A dark pane covers the front of a drone's camera round its lens. Measured in mm from the camera's centre line, seen from the front with z up, its recess is 19.2 wide at z 10.1 and 18.2 wide at z -1.2, with 1 mm corner radii. The recess's floor lies 1.4 behind the face around it. The lens, 7.4 across, comes through that floor at z 4.4 and ends 1.3 in front of it; nothing may cover it or dim its view. Just below the recess's top edge a pocket 2.8 wide goes right through the floor, which is 1 thick; it reaches from z 8.8 to 10.7, and so runs 0.6 under the edge. The camera module's flat front lies against the floor's back up to z 9.15. The pane is seen from close by, meets fingers and light knocks, and is needed 100,000 times a year.

Nothing may dim the lens, so the pane has a 7.55 mm hole and the lens stands through it, 0.2 mm proud of the front.

Tinted polycarbonate, moulded in a polished tool, gives a glossy face that survives knocks. At 1.1 mm thick the pane lies 0.3 mm behind the face around it, which shields its edges. It has 0.1 mm all round in the recess, and adhesive holds it.

The visible edge can't carry a gate mark. A lug on the back of the top edge, 2.4 mm wide and 1 mm deep, takes the gate and disappears in the floor's pocket. Its end comes flush with the floor's back, where the camera module lies, so the gate sits on the lug's top and not on its end. It must be trimmed there to a stub of less than 0.1 mm, since the lug's top has only that much room as it passes the recess's edge. The lug goes in first but is loose, with 0.2 mm at each side; the recess's edge, at 0.1 mm, places the pane while the adhesive sets. Beside the lens is an upright slit of 8 x 1.1 mm.

The model, in CadQuery:

```python
"""Upper pane. Here y is the brief's z; the pane's back lies on z = 0, and z points forward, out of the camera."""

import cadquery as cq

GATE_LUG = (2.4, 1)  # width of the lug that keeps the gate off the pane's visible edge, and how far it stands out from the back
UPPER_PANE = [(9.6, 10.1), (9.1, -1.2)]
PANE_SLIT = (-7.3, 4.6, 8, 1.1)
PANE_T = 1.1
LENS_Z = 4.4
LENS_D = 7.4


def both(half):
    """One half's corners, closed by their mirror images."""
    return [*half, *[(-x, y) for x, y in reversed(half)]]


def pane_plan(corners, inset=0):
    (w0, z0), (w1, z1) = corners
    points = both([(w1 - inset, z1 + inset), (w0 - inset, z0 - inset)])
    return cq.Sketch().polygon([*points, points[0]]).vertices().fillet(1 - inset).reset()


def pane(corners, z, d):
    top = corners[0][1] - 0.1
    return (
        cq.Workplane("XY")
        .placeSketch(pane_plan(corners, 0.1))
        .extrude(PANE_T)
        # takes the gate, and enters the floor's pocket first
        .moveTo(0, top - 0.5)
        .rect(GATE_LUG[0], 1)
        .extrude(-GATE_LUG[1])
        .moveTo(0, z)
        .circle((d + 0.15) / 2)
        .cutBlind(PANE_T)
    )


result = (
    pane(UPPER_PANE, LENS_Z, LENS_D)
    .moveTo(*PANE_SLIT[:2])
    .slot2D(*PANE_SLIT[2:], angle=90)
    .cutBlind(PANE_T)
)
```
